- Needed: 160 a year, for the cutting chamber of a waste shredder.
- Takes the wear on the chamber's end wall, a 30 mm steel bulkhead split at shaft height. One liner serves one half, and the same piece must fit above and below.
- Datum: the point midway between the two shafts, on the bulkhead's face. Shaft axes lie 175 to each side. The half wall is 285 high.
- Discs of 290 diameter and 20 thick turn on the shafts just off the bulkhead. The liner surrounds them without touching.
- The end cutter's face sweeps past 22.5 from the bulkhead.
- Side walls stand at 480 each way, with rails 30 proud of them.
- Waste is dragged and pinched against the face. It must be replaceable, with nothing standing proud.

Scraping waste calls for a hard plate that can still be drilled, so I use 450 HB wear steel with carbide tools. It is laser-cut with stock, and the straight edges are milled.

At 20 thick it fills the room beside the end cutter and leaves 2.5 mm, too little for thick strips to lodge in. The two half-round openings are 294 in diameter, 2 mm clear of the discs. Between them a land 56 wide remains at the joint.

The plate is 896 wide. The rails take 30 mm at each side, which leaves 900 between them, and their ends run 4 mm past the liner's face. A plate of the full 900 would have no play, and could jam between them when the upper half is lowered in; this one has 2 mm of play at each side. It stops 0.5 short of the split line and 1 short of the wall's outer edge, so two halves never hold the bulkhead open. Five M12 countersunk screws hold it. Their 28 mm sinks put the heads below the surface, where waste can't shear them. Turned half round in its own plane, the same piece fits the lower half.

The model, in CadQuery:

```python
"""End liner. Half of a bulkhead's wear face. It fills the room beside the end cutter, and the protector discs run in it as a labyrinth."""

import cadquery as cq

SIDES = (-1, 1)
HEAD_H = 570
LINER_W, LINER_T, LINER_JOINT, LINER_GAP = 896, 20, 1, 2  # the width leaves 2 to the rails at each side
LINER_SCREWS, LINER_SINK_D = [(-410, 60), (-340, 245), (0, 245), (340, 245), (410, 60)], 28  # M12, ISO 10642
SHAFT_X = 175
DISC_D = 290
CLEAR = {4: 4.5, 5: 5.5, 6: 6.6, 8: 9, 10: 11, 12: 13.5, 16: 17.5, 20: 22}

SHAFT_HOLES = [(s * SHAFT_X, 0) for s in SIDES]


def liner_blank():
    shaft_holes = (
        cq.Workplane("XY")
        .pushPoints(SHAFT_HOLES)
        .circle(DISC_D / 2 + LINER_GAP)
        .extrude(LINER_T)
    )
    return (
        cq.Workplane("XY", origin=(0, LINER_JOINT / 2, 0))
        .box(LINER_W, HEAD_H / 2 - 1.5 * LINER_JOINT, LINER_T, centered=(True, False, False))
        .cut(shaft_holes)
    )


liner = (
    liner_blank()
    .faces(">Z")
    .workplane(origin=(0, 0, LINER_T))
    .pushPoints(LINER_SCREWS)
    .cskHole(CLEAR[12], LINER_SINK_D, 90)
)

result = liner
```
